- Connects a collision sensor to a robot's tool flange.
- Robot side: ISO 9409-1-50-4-M6. Four M6 threads on a 50 mm circle at 45°, a 6 mm pin on that circle at 0°, and a 31.5 mm recess, 6 mm deep.
- Sensor side: 85 mm in diameter, with a 29.96 mm pilot 2.5 mm long. Four M5 screws on a 72 mm circle at 0°, 90° and so on. They come through the sensor and reach 10 mm beyond its face.
- Carries a 14 kg payload and up to 25 N m of twist.
- Every gram counts against the payload.
- Sparks and metal dust. 40 a year.

The two bolt circles are different, so a disc with both patterns is the shortest link between them. Mass rules out steel, and I turn it from 6061-T6 bar, then drill it.

The thickness comes from the screws. M5 in aluminium wants two diameters of thread, which is the 10 mm on offer, and 12 mm keeps their tips inside. The M6 heads must disappear under the sensor, so they are sunk 6.2 mm, and 5.8 mm of metal stays beneath them. 25 N m puts only 250 N on each.

A 4 mm spigot of 31.46 mm centres it on the robot, and a recess 30 mm across and 3 mm deep centres the sensor. The 6 mm pin hole goes right through and fixes the angle. The rim matches the sensor's 85 mm, so slag finds no ledge where they meet.

The model, in FreeCAD:

```python
"""Tool adapter."""

import math

import FreeCAD as App
import Part
from FreeCAD import Vector

LEAD_IN = 0.5
PILOT_PLAY = 0.04
CLEARANCE = {3: 3.4, 4: 4.5, 5: 5.5, 6: 6.6, 8: 9, 10: 11, 12: 13.5}
COUNTERBORE = {3: 6.5, 4: 8, 5: 10, 6: 11, 8: 14, 10: 18, 12: 20}
FLANGE_PCD = 50
FLANGE_RECESS = 31.5
FLANGE_PIN = 6
ADAPTER_R = 42.5
ADAPTER_THICK = 12
SENSOR_SCREW_R = 36


def half_section(*corners):
    """The half section of a round piece, from (radius, z) corners."""
    points = [Vector(r, 0, z) for r, z in corners]
    return Part.Face(Part.makePolygon(points + points[:1]))


def polar(radius, count, start, z):
    """Points evenly spaced on a circle about the Z axis."""
    angles = [math.radians(start + k * 360 / count) for k in range(count)]
    return [Vector(radius * math.cos(a), radius * math.sin(a), z) for a in angles]


def bore(top, d, depth):
    """A flat-bottomed or through hole, down from top."""
    return Part.makeCylinder(d / 2, depth, top - Vector(0, 0, depth))


def counterbored(top, d, depth, sunk):
    return bore(top, CLEARANCE[d], depth).fuse(bore(top, COUNTERBORE[d], sunk))


SENSOR_PILOT = 30


def tool_adapter_section():
    spigot = (FLANGE_RECESS - PILOT_PLAY) / 2  # ISO 9409-1-50-4-M6
    pilot = SENSOR_PILOT / 2
    return half_section(
        (0, -4),
        (spigot - LEAD_IN, -4),
        (spigot, -4 + LEAD_IN),
        (spigot, 0),
        (ADAPTER_R - 1, 0),
        (ADAPTER_R, 1),
        (ADAPTER_R, ADAPTER_THICK - LEAD_IN),
        (ADAPTER_R - LEAD_IN, ADAPTER_THICK),
        (pilot + LEAD_IN, ADAPTER_THICK),
        (pilot, ADAPTER_THICK - LEAD_IN),
        (pilot, ADAPTER_THICK - 3),
        (0, ADAPTER_THICK - 3),
    )


adapter = tool_adapter_section().revolve(Vector(0, 0, 0), Vector(0, 0, 1), 360)

holes = [counterbored(p, 6, ADAPTER_THICK, 6.2) for p in polar(FLANGE_PCD / 2, 4, 45, ADAPTER_THICK)]
holes.append(bore(Vector(FLANGE_PCD / 2, 0, ADAPTER_THICK), FLANGE_PIN, ADAPTER_THICK))
holes += [bore(p, 5, ADAPTER_THICK) for p in polar(SENSOR_SCREW_R, 4, 0, ADAPTER_THICK)]

result = adapter.cut(holes).removeSplitter()
Part.show(result)
```
